- Fixed foot of a welding robot; the turret turns above it. 1,000 a year.
- Datum: underside, on the turning axis.
- Below: a pedestal with four M16 threads on a 300 mm square.
- Reducer: its fixed face sits 80 mm up, 160 mm across, with eight M10 threads on a 120 mm circle. Grease leaves it by a 6 mm hole in that face, 70 mm from the axis towards +Y. Its case, up to 222 mm across, turns from 87 mm up.
- Turret: a stop tooth sweeps to 139 mm radius; the skirt turns 177 mm up.
- Harness: an 18 mm bundle enters at the back, 33 mm up, and rises on the axis through a liner with a 50 mm foot and a 55 × 3 mm collar. A hand must reach its bend from below.
- Back: a connector housing on four M6 screws, 69 mm each side, 20 and 132 mm up. Inside it, a cable entry on two M5 screws, 40 mm each side, 33 mm up; a battery, its board and two earth lugs.
- End stop: 16 mm thick, entering at the back from 158 mm up, pushed sideways with 22 kN. Two M8 screws hold it, 46 mm each side, 166 mm up.
- Sides: twelve M10 threads for limit dogs, 158 mm up, plugged when empty; a 6 mm hole for the zero gauge, 140 mm up at +Y.
- Tilting moment 3.4 kN m when the arm hits its limit. Spatter and dust.

The base has to carry a tilting moment and leave its middle free for cables. Cast iron suits it: weight does no harm here, and one core forms the whole hollow under the deck. It is sand-cast foot down.

The foot is 340 × 348 mm and 22 mm thick. With bolts 300 mm apart, 3.4 kN m pulls each of two by 3.4 / (2 × 0.3) = 5.7 kN. When the arm points across a corner, it pulls a single one by 3.4 / 0.424 = 8.0 kN, which is still light work for M16. The drum wall is 9 to 14 mm thick. The deck is 18 mm thick under the reducer's screws, which go in from below.

The floor has an opening of 144 × 174 mm for the hand, with a recess round it for a cover. At the back a flat pad, machined in one plane, takes the housing, the cable entry and the stop's screws. The stop sits in a 64 mm wide notch, whose flanks take its side force, so the screws only keep it from tipping out. Foot, cover recess, reducer seat, the faces under its screw heads, top rim, pad, notch and holes are machined; the rest stays as cast and is painted. The rim is cut because the skirt turns only 2 mm above it.

CAD program (FreeCAD, mm):

```python
"""Base."""

import math

import FreeCAD as App
import Part
from FreeCAD import Vector


class Holes:
    def __init__(self, axis, level, spots, d, depth, kind="drill"):
        self.axis = axis
        self.level = level
        self.spots = spots
        self.d = d
        self.depth = depth
        self.kind = kind


CENTRE = [(0, 0)]


def polar(r, angle):
    return r * math.cos(math.radians(angle)), r * math.sin(math.radians(angle))


def ring(circle, count, start=0):
    return [polar(circle / 2, start + 360 * k / count) for k in range(count)]


def grid(us, vs):
    return [(u, v) for u in us for v in vs]


PITCH = {3: 0.5, 4: 0.7, 5: 0.8, 6: 1, 8: 1.25, 10: 1.5, 12: 1.75, 16: 2}
CLEAR = {3: 3.4, 4: 4.5, 5: 5.5, 6: 6.6, 8: 9, 10: 11, 12: 13.5, 16: 18}
LEAD_IN = 0.5
EDGE_BREAK, CAST_EDGE = 0.4, 1  # where a hand meets them, cut edges are chamfered and cast ones rounded
PIN_RUN_OUT = 0.5
BASE_BOLTS = grid((-150, 150), (-150, 150))
J1_CARRIER, J1_OUT_CIRCLE, J1_OUT_COUNT = 160, 120, 8
SQUEEZED = 0.8
GREASE_WAY, GREASE_INSET = 6, 10


def grease_port(axis, level, spot, depth):
    """A thread M10x1 whose core hole runs on to a reducer's grease way."""
    return [Holes(axis, level, [spot], 10, 11, "tap through"), Holes(axis, level, [spot], 9, depth, "blind")]


BASE_SIDE, BASE_FOOT, BASE_H, DRUM_R = 340, 22, 175, (169.4, 166)
FOOT_DRAFT = 1.1
TOE_W, TOE_PROUD = 66, 4  # the corners of the foot stand out from its sides
DECK = (62, 80, 84)  # screw face, reducer seat, top of its boss
BASE_BACK, BACK_W, BACK_H = -172, 160, 150
BACK_PAD = [(-BACK_W / 2 - 4, 0), (BACK_W / 2 + 4, 0), (BACK_W / 2, BACK_H + 4, 10), (58, BASE_H, 10), (-58, BASE_H, 10), (-BACK_W / 2, BACK_H + 4, 10)]
BACK_SCREWS = grid((-69, 69), (20, 132))
BOARD_Z = 122
BOARD_HOLES = grid((-25, 25), (0,))
BATTERY_AT, EARTH_AT = (0, 95), grid((42,), (96, 132))
TRUNK_Z = 33
ENTRY_SCREWS = grid((-40, 40), (0,))
HARNESS_WAY = (-30, 30, TRUNK_Z - 18, TRUNK_Z + 18)
FLOOR_T = 10
HAND_WAY = 144
HAND_WAY_L = 30
BOTTOM_RIM = 12
BOTTOM_Z = 7
BOTTOM_SCREWS = [(u - HAND_WAY_L * (u < 0), v) for u, v in ring(HAND_WAY + BOTTOM_RIM + 1, 8, 22.5)]
TRUNK_D, TRUNK_CLIP_X = 18, -78
TRUNK_CLIP_Z, TRUNK_CLIP_AT = TRUNK_Z + TRUNK_D / 2 + 2, (TRUNK_CLIP_X, TRUNK_D / 2 + 8.5)
LINER_FOOT = 50
LINER_COLLAR = (55, 3)
J1_OUTLET_AT, J1_OUTLET_Z, OUTLET_SEAL = (0, J1_CARRIER / 2 - GREASE_INSET), 68, (8, 1.5)
J1_OUTLET = grease_port("+Y", 168.5, (0, J1_OUTLET_Z), 103.5)
STOP_Z = 158
STOP_T = 16
STOP_NOTCH = 64
STOP_SCREWS = grid((-46, 46), (STOP_Z + STOP_T / 2,))
NOTCH_CUT = (BASE_BACK - 14, -142, -STOP_NOTCH / 2, STOP_NOTCH / 2)
DOG_Z, DOG_ANGLES = 158, [side + a for side in (90, 270) for a in (-58, -27, -5.5, 5.5, 27, 58)]
BASE_HOLES = {
    "reducer pilot": Holes("+Z", DECK[2], CENTRE, J1_CARRIER, DECK[2] - DECK[1], "seat"),
    "liner collar": Holes("+Z", DECK[1], CENTRE, LINER_COLLAR[0] + 0.5, LINER_COLLAR[1] + 0.2, "mill"),
    "cable way": Holes("+Z", DECK[1] - LINER_COLLAR[1] - 0.2, CENTRE, LINER_FOOT, 19, "mill"),
    "outlet seal": Holes("+Z", DECK[1], [J1_OUTLET_AT], OUTLET_SEAL[0] + 2 * OUTLET_SEAL[1], SQUEEZED * OUTLET_SEAL[1], "mill"),
    "grease way": Holes("+Z", DECK[1], [J1_OUTLET_AT], GREASE_WAY, 11, "blind"),
    "bottom screws": Holes("-Z", BOTTOM_Z, BOTTOM_SCREWS, 4, FLOOR_T, "tap through"),
    "trunk clip": Holes("-Z", TRUNK_CLIP_Z, [TRUNK_CLIP_AT], 6, 10, "tap"),
    "carrier screws": Holes("+Z", DECK[1], ring(J1_OUT_CIRCLE, J1_OUT_COUNT, 180 / J1_OUT_COUNT), CLEAR[10], 22),
    "bolt faces": Holes("+Z", BASE_FOOT, BASE_BOLTS, 32, 2, "mill"),
    "bolt holes": Holes("-Z", 0, BASE_BOLTS, CLEAR[16], BASE_FOOT),
    "jack screws": Holes("-Z", 0, grid((-118, 118), (-150, 150)), 10, BASE_FOOT, "tap through"),
    "entry screws": Holes("-X", BASE_BACK, [(u, TRUNK_Z + v) for u, v in ENTRY_SCREWS], 5, 8, "tap"),
    "housing screws": Holes("-X", BASE_BACK, BACK_SCREWS, 6, 12, "tap"),
    "board posts": Holes("-X", BASE_BACK, [(u, BOARD_Z + v) for u, v in BOARD_HOLES], 3, 7, "tap"),
    "battery clip": Holes("-X", BASE_BACK, [BATTERY_AT], 6, 10, "tap"),
    "earth screws": Holes("-X", BASE_BACK, EARTH_AT, 6, 10, "tap"),
    "stop screws": Holes("-X", BASE_BACK, STOP_SCREWS, 8, 24, "tap through"),
}
ZERO_HOLES = [Holes("+Y", DRUM_R[1] + 1, [(0, 140)], 6, 6, "pin")]
WAYS = {"+X": Vector(1, 0, 0), "-X": Vector(-1, 0, 0), "+Y": Vector(0, 1, 0), "+Z": Vector(0, 0, 1), "-Z": Vector(0, 0, -1)}


def point(axis, level, spot=(0, 0)):
    k = "XYZ".index(axis[1])
    return Vector(*spot[:k], level, *spot[k:])


def outline(axis, level, corners):
    """A wire through corners (u, v) or (u, v, radius)."""
    points = [point(axis, level, c[:2]) for c in corners]
    bends = []  # start, middle and end of each corner
    for k, corner in enumerate(corners):
        here = points[k]
        if len(corner) == 2:
            bends.append((here, None, here))
            continue
        radius = corner[2]
        back = (points[k - 1] - here).normalize()
        ahead = (points[(k + 1) % len(points)] - here).normalize()
        half = back.getAngle(ahead) / 2
        reach = radius / math.tan(half)
        middle = here + (back + ahead).normalize() * (radius / math.sin(half) - radius)
        bends.append((here + back * reach, middle, here + ahead * reach))
    edges = []
    for k, (start, middle, end) in enumerate(bends):
        edges.append(Part.LineSegment(bends[k - 1][2], start).toShape())
        if middle is not None:
            edges.append(Part.Arc(start, middle, end).toShape())
    return Part.Wire(edges)


def box_corners(u0, u1, v0, v1, radius=0):
    return [(u, v, radius)[: 3 if radius else 2] for u, v in ((u0, v0), (u1, v0), (u1, v1), (u0, v1))]


def turn(profile):
    """Revolves corners (radius, z) about the z axis."""
    return Part.Face(outline("+Y", 0, profile)).revolve(Vector(0, 0, 0), Vector(0, 0, 1), 360)


def raise_from(axis, level, corners, height):
    """Extrudes an outline from a level along an axis."""
    return Part.Face(outline(axis, level, corners)).extrude(WAYS[axis] * height)


def drill(piece, holes):
    into = WAYS[holes.axis] * -1
    r = holes.d / 2
    tools = []
    for spot in holes.spots:
        mouth = point(holes.axis, holes.level, spot)
        if holes.kind != "blind":
            tools.append(Part.makeCylinder(r, holes.depth, mouth, into))
        if holes.kind == "tap":  # the tap drill goes three pitches deeper
            pitch = PITCH[holes.d]
            tools.append(Part.makeCylinder(r - pitch / 2, holes.depth + 3 * pitch, mouth, into))
        if holes.kind in ("pin", "blind"):
            core, floor = (r - 0.1, holes.depth + PIN_RUN_OUT) if holes.kind == "pin" else (r, holes.depth)
            tip = Part.makeCone(core, 0, 0.6 * core, mouth + into * floor, into)
            tools.append(Part.makeCylinder(core, floor, mouth, into).fuse(tip))
        if holes.kind == "seat":
            tools.append(Part.makeCone(r + LEAD_IN, r, LEAD_IN, mouth, into))
    return piece.cut(tools)


def hand_way(z, height, grow=0):
    r = HAND_WAY / 2 + grow
    a, b = Vector(0, -r, z), Vector(0, r, z)
    c, d = Vector(-HAND_WAY_L, r, z), Vector(-HAND_WAY_L, -r, z)
    wire = Part.Wire([
        Part.Arc(a, Vector(r, 0, z), b).toShape(),
        Part.LineSegment(b, c).toShape(),
        Part.Arc(c, Vector(-HAND_WAY_L - r, 0, z), d).toShape(),
        Part.LineSegment(d, a).toShape(),
    ])
    return Part.Face(wire).extrude(Vector(0, 0, height))


def foot_outline(z):
    """The foot's outline at a height, drawn in by the draft."""
    inset = z * math.tan(math.radians(FOOT_DRAFT))
    near, far = BASE_SIDE / 2 - TOE_W + inset, BASE_SIDE / 2 - inset
    toe = [(far, far + TOE_PROUD, 16 - inset), (near, far + TOE_PROUD, 3 - inset), (near, far)]
    half = toe + [(-c[0], *c[1:]) for c in reversed(toe)]
    return outline("+Z", z, half + [(c[0], -c[1], *c[2:]) for c in reversed(half)])


def base_skin():
    foot = Part.makeLoft([foot_outline(0), foot_outline(BASE_FOOT)], True, True)
    foot = foot.makeFillet(CAST_EDGE, [e for e in foot.Edges if e.CenterOfMass.z > BASE_FOOT - 0.01])
    # the drum's seam lies inside the back pad
    drum = Part.makeCone(DRUM_R[0], DRUM_R[1], BASE_H).rotated(Vector(0, 0, 0), Vector(0, 0, 1), 180)
    pad = raise_from("+X", BASE_BACK, BACK_PAD, 45)
    pad = pad.makeChamfer(CAST_EDGE, [e for e in pad.Edges if e.CenterOfMass.x < BASE_BACK + 0.01 and e.CenterOfMass.z > 0.01])
    skin = foot.fuse(drum).fuse(pad).removeSplitter()
    well = turn([(0, DECK[2]), (88, DECK[2]), (94, 78), (154, 78, 8), (157, BASE_H), (0, BASE_H)])
    return skin.cut(well)


def base_room():
    """The hollow under the deck and the harness's way out of it."""
    room = turn([(0, FLOOR_T), (157, FLOOR_T, 4), (155, 66, 8), (0, 66)])
    # thick middle of the deck, its seam inside the rib
    middle = Part.makeCone(76, 82, 66 - DECK[0], Vector(0, 0, DECK[0])).rotated(Vector(0, 0, 0), Vector(0, 0, 1), 90)
    room = room.cut(middle)
    room = room.cut(hand_way(0, BOTTOM_Z + FLOOR_T, BOTTOM_RIM + FLOOR_T))
    room = room.fuse(hand_way(-20, 40))
    room = room.cut(raise_from("+Y", J1_OUTLET_AT[1] - 12, box_corners(-11, 11, J1_OUTLET_Z - 11, DECK[1], 10), 110))  # rib round the grease outlet
    room = room.cut(Part.makeCone(8, 13, 68 - TRUNK_CLIP_Z, Vector(*TRUNK_CLIP_AT, TRUNK_CLIP_Z)))
    room = room.fuse(raise_from("-X", -130, box_corners(*HARNESS_WAY, 10), 60))
    return room.removeSplitter()


def dogs():
    radius = DRUM_R[0] + (DRUM_R[1] - DRUM_R[0]) * DOG_Z / BASE_H
    hole = Part.makeCylinder(5, 12, Vector(radius + 0.2, 0, DOG_Z), Vector(-1, 0, 0))
    return [hole.rotated(Vector(0, 0, 0), Vector(0, 0, 1), a) for a in DOG_ANGLES]


base = base_skin().cut(base_room())
base = base.cut(hand_way(0, BOTTOM_Z, BOTTOM_RIM + 1)).removeSplitter()
base = base.makeChamfer(EDGE_BREAK, [e for e in base.Edges if e.BoundBox.ZMax < 0.01])
base = base.cut(raise_from("+Z", STOP_Z, box_corners(*NOTCH_CUT), BASE_H - STOP_Z))
for holes in [*BASE_HOLES.values(), *J1_OUTLET, *ZERO_HOLES]:
    base = drill(base, holes)
base = base.cut(dogs())  # threads for limit dogs

result = base.removeSplitter()
Part.show(result)
```
